A stick-slip stage moves its carriage through a clamp that grips a 2.97 mm polished ceramic rod. The clamp is bonded into the carriage's rear face, the datum, in a seat 7 mm across and 1.5 mm deep; ahead of that it has a 6.5 mm bore. A fixed cover comes within 8.65 mm of the datum. The clamp must hold at least 5 N without power when friction is as low as 0.10, and about 10 N at the expected 0.17, and lose no more than a tenth when each rubbing face wears by 25 µm. Its force must not push the rod sideways, because a brittle piezo stack carries the rod's end. The rod goes in last, from the rear, and is bonded to the stack while the clamp holds it there and a jig holds its far end parallel to the travel within 5 µm. It should drive both ways without play. Dry lab air; 400 a year.

Two opposed spring fingers close their forces through one hub, so a rod centred between them isn't pushed aside. Off centre it would be, by at least 2 x 31 / 250 = 0.25 N per µm, so its bond to the stack must cure while the fork holds it. The rod spreads each by 0.25 mm at the pad's middle; 25 µm of wear then costs a tenth. I estimate 31 N per finger, which holds 2 x 31 x 0.10 = 6.2 N at low friction and 10.5 N at 0.17.

The fork is 8.3 mm long and clears the cover by 0.35 mm. Fingers taper from 0.65 mm at the root to 0.3 mm at the pad, with 0.3 mm root radii. Root bending is about 31 x 6.05 / 0.27 = 700 MPa, so I use 420 stainless at 50 HRC.

The pads are 1.5 mm long and tilted by 4.5°, so that they lie flat once spread. The blank is turned and hardened, and its 6.98 mm hub ground. The fingers are wire-cut after hardening, as one profile, so heat treatment can't warp the gap; the pads are lapped last.

The part in FreeCAD (millimetres):

```python
"""Friction fork. A hub with two spring fingers that reach forward along the rod

The origin is on the rod's axis at the fingers' tips, and z points to the rear: the carriage's rear face, the datum,
is at z = 8.3.
"""

import FreeCAD as App
import Part
from FreeCAD import Vector
from math import radians, tan

BOND = 0.02  # play of a bonded seat, off the shaft
HUB_SEAT, HUB_L, HUB_HOLE = 7, 1.5, 3.3
HUB_D, FORK_D, FORK_L = HUB_SEAT - BOND, 5.8, 8.3
ROOT_GAP, ROOT_T, ROOT_R = 3.6, 0.65, 0.3
TIP_GAP, PAD_T, PAD_L, PAD_ANGLE = 2.35, 0.3, 1.5, 4.5  # once spread, the pads lie flat on the rod
ROOT = FORK_L - HUB_L


def fork_gaps():
    """The outlines (y, z) of the slot between the fingers and of the room behind each"""
    tip = TIP_GAP / 2
    heel = tip + PAD_L * tan(radians(PAD_ANGLE))
    face = [(tip, -1), (tip, 0), (heel, PAD_L), (ROOT_GAP / 2, ROOT)]
    back = [(tip + PAD_T, -1), (tip + PAD_T, 0), (heel + PAD_T, PAD_L), (ROOT_GAP / 2 + ROOT_T, ROOT),
            (HUB_D, ROOT), (HUB_D, -1)]
    other_face, other_back = [[(-y, z) for y, z in reversed(side)] for side in (face, back)]
    return [face + other_face, back, other_back]


fork = Part.makeCylinder(FORK_D / 2, FORK_L)
hub = Part.makeCylinder(HUB_D / 2, HUB_L, Vector(0, 0, ROOT))
hole = Part.makeCylinder(HUB_HOLE / 2, HUB_L + ROOT_R, Vector(0, 0, FORK_L), Vector(0, 0, -1))
fork = fork.fuse(hub).removeSplitter().cut(hole)

for outline in fork_gaps():
    points = [Vector(-HUB_D, y, z) for y, z in outline]
    gap = Part.Face(Part.makePolygon(points + points[:1])).extrude(Vector(2 * HUB_D, 0, 0))
    # the edges along x at the roots of the fingers
    roots = [e for e in gap.Edges
             if abs(e.CenterOfMass.x) < 1e-4
             and abs(e.CenterOfMass.z - ROOT) < 1e-4
             and abs(e.CenterOfMass.y) < FORK_D / 2]
    fork = fork.cut(gap.makeFillet(ROOT_R, roots))

result = fork.removeSplitter()
Part.show(result)
```
